- Last gear of a toy car's drive: turns one wheel's axle.
- Driven by a 27-tooth idler, module 0.6, 20 degrees, centre 20.2 mm away. The idler's teeth lie 9.2 to 12.4 mm from the gearbox back. This gear needs 40 teeth for the overall ratio.
- The axle is 4 mm steel, knurled from 4.9 to 11.9 mm from the gearbox back. It enters from the outer side, inner end first, and must neither turn nor slide in the gear.
- End faces of the gearbox at 4.25 and 12.55 mm keep gear and axle in place.
- The gearbox wall leaves a radius of 13.1 mm round the teeth.
- Worst torque 110 mN m, when one wheel takes a whole side's drive; 380 rpm.
- Four a car: 400,000 a year.

The gear is fixed to the shaft and also locates it, so its grip matters as much as its teeth.

It is pressed on the knurl, with a bore of 3.96 on the 4 mm axle. A boss on the inner side lengthens the gear to 8 mm, which covers the whole 7 mm knurl. The worst torque then shears the bore's surface with 110 / 2 = 55 N over 88 mm², 0.6 MPa.

Acetal suits both jobs: it is springy enough for a press fit and slides well on the gearbox's end faces. The 8 mm length leaves 0.3 of float between them.

At the teeth 110 / 12 gives 9.2 N, light for a 3.2 mm face. The toothed disc is 25 mm across and has a thin web between rim and hub, so that it moulds round.

A 0.3 mm chamfer on the outer side leads the axle in, because that is where it enters.

The model, in build123d:

```python
"""Axle gear. z points outward from the inner face of the toothed disc, which lies 9.2 mm from the gearbox back."""

import math
from functools import cache
from build123d import *

DRAFT = 0.6
MODULE, PRESSURE_ANGLE, SHIFT, BACKLASH, MESH_PLAY = 0.6, 20, 0.3, 0.05, 0.1
SMALL_IDLER = 27
AXLE_GEAR = 40
FACE = 3.2
GEAR_WEB = 1
GEAR_RIM = 1.3


def polar(centre, reach, angle):
    return centre[0] + reach * math.cos(math.radians(angle)), centre[1] + reach * math.sin(math.radians(angle))


AXLE_D = 4
KNURL_GRIP = 0.04
GEAR_BOSS_L = 4.8
GEAR_LEAD_IN = 0.3
BEARING_D = 7  # across the gearbox's axle bearing; the hub, which runs on its end face, is as wide
WHEEL_R = 37
AXLE_Z = WHEEL_R


def post(d, root, tip, mode=Mode.ADD, draft=DRAFT):
    """A round boss or core pin along z, d across at its tip and wider toward its root."""
    radii = [d / 2 + abs(tip - root) * math.tan(math.radians(draft)), d / 2][::1 if tip > root else -1]
    foot = Plane.XY.offset(min(root, tip))
    add(Solid.make_cone(*radii, abs(tip - root), foot) if draft else Solid.make_cylinder(d / 2, abs(tip - root), foot), mode=mode)


def hole(d, a, b):
    """A parallel hole along z."""
    post(d, a, b, Mode.SUBTRACT, 0)


def upright(face, low=AXLE_Z, high=80):
    return Solid.extrude(face.translate((0, 0, low)), (0, 0, high - low))


@cache
def teeth(count):
    """The outline of an involute gear with a tooth on +x. Pinions are shifted out, their wheels in."""
    shift, angle = SHIFT if count < 30 else -SHIFT, math.radians(PRESSURE_ANGLE)
    pitch = MODULE * count / 2
    longer = MESH_PLAY if count >= SMALL_IDLER else 0  # keeps the contact ratio over 1.1 with all play taken up
    base, tip, root = pitch * math.cos(angle), pitch + MODULE * (1 + shift) + longer, pitch - MODULE * (1.35 - shift)

    def flank(r, k, side):
        roll = math.acos(min(base / r, 1))
        half = (math.pi / 2 + 2 * shift * math.tan(angle) - BACKLASH / MODULE) / count + math.tan(angle) - angle - math.tan(roll) + roll
        return polar((0, 0), r, 360 * k / count + side * math.degrees(half))

    edges, radii = [], (root, (max(base, root) + tip) / 2 - 0.1, tip)
    for k in range(count):
        edges += [Edge.make_three_point_arc(*(flank(r, k, -1) for r in radii)), Edge.make_line(flank(tip, k, -1), flank(tip, k, 1)),
                  Edge.make_three_point_arc(*(flank(r, k, 1) for r in radii[::-1])), Edge.make_line(flank(root, k, 1), flank(root, k + 1, -1))]
    return Face(Wire(edges))


def rim_inside(count):
    return MODULE * (count / 2 - 1.55) - GEAR_RIM


def gear_wheel(count, width, hub):
    """Teeth on a rim, a web in the middle, and a hub of that radius."""
    extrude(teeth(count), width)
    rim = rim_inside(count)
    for z in (0, (width + GEAR_WEB) / 2):
        add(upright(Face(Wire.make_circle(rim), [Wire.make_circle(hub)]), z, z + (width - GEAR_WEB) / 2), mode=Mode.SUBTRACT)


with BuildPart() as gear:  # the axle enters it from the toothed side, inner end first
    gear_wheel(AXLE_GEAR, FACE, BEARING_D / 2)
    post(BEARING_D - 0.4, 0, -GEAR_BOSS_L)
    hole(AXLE_D - KNURL_GRIP, -GEAR_BOSS_L, FACE)
    chamfer(gear.edges().filter_by(GeomType.CIRCLE).group_by(Axis.Z)[-1].sort_by(SortBy.RADIUS).filter_by(lambda edge: edge.is_closed)[0], GEAR_LEAD_IN)

result = gear.part
```
